The rear half of a small robot head, 100,000 a year. The head rides up through a toy truck's roof and pushes a light hatch open.

Datum: middle of the head's base on the joint plane; heights go up, depths backward.
- Face half, to be matched at the joint: half width 5.5 mm at the base, 10.5 at height 6, 11 at 20 and 5 at 25; a 3 mm wide crest up to 26.5; round ears 9 mm across at height 13, out to ±12.5. It has a 4.6 mm boss with a 1.8 mm hole at height 16, ending at the joint.
- Lifting plate, 2.4 mm thick, on the middle plane: 3.9 mm deep up to height 2.2, then 6 mm deep up to height 9. The head stands on a 10 mm disc at height 0.

The roof opening leaves 19 mm behind the joint and ±13 mm sideways; the hatch is 30 mm up.

Matching the face half in colour and gloss points to ABS, injection moulded and parted at the joint face. The shell is 12 mm deep with 1.5 mm walls. Its sides lean 6°, which suits a helmet and frees it easily from the mould. The crest and half of each ear are part of it.

The plate's wide top must not pull out of the head. A slot 2.5 mm wide in the base lets only the narrow neck through, and the plate's shoulders catch above the base wall. Higher up, a 1.5 mm shelf with a slot of its own keeps the head from twisting.

One screw closes the head. It goes in from behind, where it is not seen from the front, through a tower 7.4 mm across that ends against the face half's boss.

The model, in FreeCAD:

```python
"""Head back. The brief's datum lies at X 179, Y 0, Z 90; Z points up, and depths run toward -X."""

import math
import FreeCAD as App
import Part
from FreeCAD import Vector

WALL = 1.5
BORE_DRAFT = 0.6
CORNER_R = 0.6
CLEAR_D = 2.6
HEAD_ROOM_D = 5.0
TOWER_D = 7.4
SPINE_T = 2.4
HEAD_X, HEAD_Z0, HEAD_Z1, HEAD_SCREW_Z = 179.0, 90.0, 116.5, 106.0


def around(at, du, dv):
    u, v = at
    return [(u - du / 2, v - dv / 2), (u + du / 2, v - dv / 2), (u + du / 2, v + dv / 2), (u - du / 2, v + dv / 2)]


def outline(corners, x, inset=0):
    """A closed wire across X through counterclockwise corners (y, z) or (y, z, radius), moved in by inset."""
    points = [Vector(c[0], c[1], 0) for c in corners]
    arcs = []
    for k, corner in enumerate(corners):
        a = (points[k] - points[k - 1]).normalize()
        b = (points[(k + 1) % len(points)] - points[k]).normalize()
        bend = math.atan2(a.cross(b).z, a.dot(b))
        tip = points[k] + Vector(-a.y - b.y, a.x + b.x, 0) * (inset / (1 + a.dot(b)))
        r = corner[2] - inset if corner[2:] else 0
        reach = r * math.tan(bend / 2)
        middle = tip + (b - a).normalize() * (r / math.cos(bend / 2) - r)
        arcs.append((r, [Vector(x, p.x, p.y) for p in (tip - a * reach, middle, tip + b * reach)]))
    edges = []
    for (r, arc), (_, following) in zip(arcs, arcs[1:] + arcs[:1]):
        if r:
            edges.append(Part.Arc(*arc).toShape())
        edges.append(Part.LineSegment(arc[2], following[0]).toShape())
    return Part.Wire(edges)


def prism(corners, a, b, draft, inset=0, edge=0):
    """The outline from a, where it has its size, to b, narrowing by the draft; edge rounds the rim at b."""
    narrowing = abs(b - a) * math.tan(math.radians(draft))
    solid = Part.makeLoft([outline(corners, a, inset), outline(corners, b, inset + narrowing)], True, True)
    if edge:
        rim = [e for e in solid.Edges if all(abs(v.X - b) < 1e-4 for v in e.Vertexes)]
        solid = solid.makeFillet(edge, rim)
    return solid


def x(depth):
    return HEAD_X - depth


# One half of the head, from the parting toward the back
half = [(5.5, HEAD_Z0), (10.5, 96, 5), (11, 110, 6), (5, 115, 6)]
edge = half + [(-c[0],) + c[1:] for c in half[::-1]]
head = prism(edge, x(0), x(12), 6)

profile = [(x(0), 112), (x(0), HEAD_Z1), (x(10), HEAD_Z1 - 0.6), (x(13), 110), (x(9), 110)]
points = [Vector(u, -2, v) for u, v in profile]
crest = Part.Face(Part.makePolygon(points + points[:1])).extrude(Vector(0, 4, 0))
corner = Vector(x(10), 0, HEAD_Z1 - 0.6)
crest = crest.makeFillet(3, [e for e in crest.Edges if (e.CenterOfMass - corner).Length < 0.1])
crest = crest.common(prism(around((0, 112), 3, 20), x(0), x(14), 2))

ear = Part.makeCone(4.5, 4.5 - 3 * math.tan(math.radians(15)), 3, Vector(HEAD_X, 9.5, 103), Vector(0, 1, 0))
ear = ear.common(Part.makeBox(9, 20, 30, Vector(x(9), 0, 90)))
other_ear = ear.mirror(Vector(0, 0, 0), Vector(0, 1, 0))

back = head.fuse([crest, ear, other_ear]).removeSplitter()
back = back.cut(prism(edge, x(0), x(12 - WALL), 6, WALL, CORNER_R))

shelf = prism(around((0, 97.6), 19, 1.5), x(11), x(0), BORE_DRAFT)
shelf = shelf.common(prism(edge, x(0), x(12), 6, 0.3))
back = back.fuse(shelf).removeSplitter()

slot = SPINE_T + 0.1
back = back.cut([
    Part.makeBox(4, slot, 7.8, Vector(x(4), -slot / 2, 85)),
    Part.makeBox(6.1, slot, 4, Vector(x(6.1), -slot / 2, 96)),
])

# Screw tower
root_r = TOWER_D / 2 + 0.01 * 11
tip_r = root_r - 11 * math.tan(math.radians(BORE_DRAFT))
tower = Part.makeCone(root_r, tip_r, 11, Vector(x(11), 0, HEAD_SCREW_Z), Vector(1, 0, 0))
back = back.fuse(tower).removeSplitter()

# Inside corners round the root of the tower and along the top of the shelf
root = Vector(x(12 - WALL), 0, HEAD_SCREW_Z)
inside = []
for e in back.Edges:
    box = e.BoundBox
    at_tower = (e.CenterOfMass - root).Length < TOWER_D / 2
    on_shelf = box.ZMin > 98 and box.ZMax < 98.5 and box.XMin < x(9)
    if at_tower or on_shelf:
        inside.append(e)
back = back.makeFillet(CORNER_R, inside)

# The well for a screw's head and driver inside a tower, with the hole through its floor
outside = Vector(x(12), 0, HEAD_SCREW_Z)
depth = 12 - WALL
well = Part.makeCone(HEAD_ROOM_D / 2 + 0.01 * depth, HEAD_ROOM_D / 2 - 0.05, depth, outside, Vector(1, 0, 0))
hole = Part.makeCylinder(CLEAR_D / 2, 12, outside, Vector(1, 0, 0))
back = back.cut(well).cut(hole)

result = back
Part.show(result)
```
